Inside the right foot, three gears need support on their inner side, and the motor, which lies further in, needs it at its front. The foot's ABS core holds the pins' outer ends. Depths count outwards from the motor's front face; positions are rearwards and upwards from the ankle axis.

Pins of 1.5 mm begin 1.1 mm out. Their gears begin as follows:
- (-0.2, -31.5): 7.4 mm
- (-9.7, -31.5): 4.8 mm
- (-18.6, -34.7): 2.2 mm

Each gear's large wheel, 2.2 mm thick and 7.4 mm in radius, comes first. The motor's centring boss, 6 mm across and 1.6 mm long, is at (-21.9, -25.8). The motor goes in after the plate, from the inner side, and its pinion, 6.1 mm across the teeth, is already on its shaft.

The core offers two bosses for 2.2 mm tapping screws, 1.8 mm out, at (-8, -19) and (-28.4, -37.4). The first pin carries the most: the last gear's teeth load it with 9 N from the motor, or about 20 N when a shove makes the tyre skid. Grease is present. We make 100,000 robots a year, with one of these in each.

What matters is that the pins stay parallel and at their centres. I mould the plate in ABS like the core, so both shrink and swell alike. Some greases crack ABS under load, ester ones above all, so ours must be one that its maker passes for ABS.

It is a flat plate, 1.8 mm thick, cut to a six-sided outline round the pins and screws. A 6.2 mm hole centres the motor and lets the 6.1 mm pinion pass with 0.05 mm all round; a 6.1 mm hole would leave it no clearance. The motor's boss has 0.1 mm of play all round, which takes at most 0.07 mm of the teeth's 0.1 mm backlash. Each pin enters a blind 1.55 mm bore that leaves 1 mm of floor, so it can't creep out towards the motor.

Round each pin a boss rises to 0.1 mm below its gear, which puts the bosses' tips 7.3, 4.7 and 2.1 mm from the motor's face. They also lengthen the bores, most of all at the first pin, which carries the most. They are 3.6 mm across at the tip and can't be much thicker: the next wheel's teeth pass 9.5 - 7.4 = 2.1 mm from the pin's centre, so about 0.27 mm is left. Two 2.5 mm holes take the screws.

CAD program (CadQuery, mm):

```python
"""Right gear plate."""

import math
import cadquery as cq

PIN_DRAFT = 0.011
CLEAR_D = 2.5
ANKLE_HEIGHT = 51
FOOT_FAST, FOOT_SLOW = (0.5, 10, 28), (0.6, 9, 24)  # module, pinion, wheel
GEAR_PIN_D = 1.5


def polar(radius, angle, centre=(0, 0)):
    return centre[0] + radius * math.cos(math.radians(angle)), centre[1] + radius * math.sin(math.radians(angle))


def pin(at, d, h0, h1):
    """A round pad, d across at its tip h1."""
    return cq.Solid.makeCone(
        d / 2 + PIN_DRAFT * (h1 - h0), d / 2, h1 - h0, cq.Vector(-h0, *at), cq.Vector(-1, 0, 0)
    )


def centres(module, pinion, wheel):
    return module * (pinion + wheel) / 2


WHEEL_D = 28
DRIVE_AXLE = (8, WHEEL_D / 2 - ANKLE_HEIGHT)
TRAIN_ANGLES, TRAIN_MESHES = (146, 180, 200, 110), (FOOT_SLOW, FOOT_FAST, FOOT_FAST, FOOT_FAST)
TRAIN = [DRIVE_AXLE]
for mesh, angle in zip(TRAIN_MESHES, TRAIN_ANGLES):
    TRAIN.append(polar(centres(*mesh), angle, TRAIN[-1]))
PLATE_X, PLATE_T = 8.6, 1.8
TRAIN_X = [PLATE_X + PLATE_T + 0.4 + 2.6 * k for k in (3, 2, 1, 0)]
PLATE_SCREWS = [(-8, -19), (-28.4, -37.4)]
GEAR_PLATE = [(3.5, -32), (3.5, -26), (-5, -14.5), (-27.5, -17), (-33, -42.8), (-22, -42.8)]

plate = (
    cq.Workplane("YZ")
    .polyline(GEAR_PLATE)
    .close()
    .extrude(-PLATE_T)
    .edges("|X")
    .filter(lambda e: e.Center().y < 0)
    .fillet(3)
    .edges("|X and >Y")
    .fillet(2)
)

for at, x in zip(TRAIN[1:4], TRAIN_X[1:]):
    plate = plate.union(cq.Workplane(obj=pin(at, 3.6, 1, x - PLATE_X - 0.1)))

result = (
    plate.copyWorkplane(cq.Workplane("YZ", origin=(-1, 0, 0)))
    .pushPoints(TRAIN[1:4])
    .hole(GEAR_PIN_D + 0.05, 11)
    .copyWorkplane(cq.Workplane("YZ", origin=(1, 0, 0)))
    .pushPoints(TRAIN[4:])
    .hole(6.2, 4)  # the motor's pinion, 6.1 across, passes the 6.2 hole
    .pushPoints(PLATE_SCREWS)
    .hole(CLEAR_D, 4)
)
```
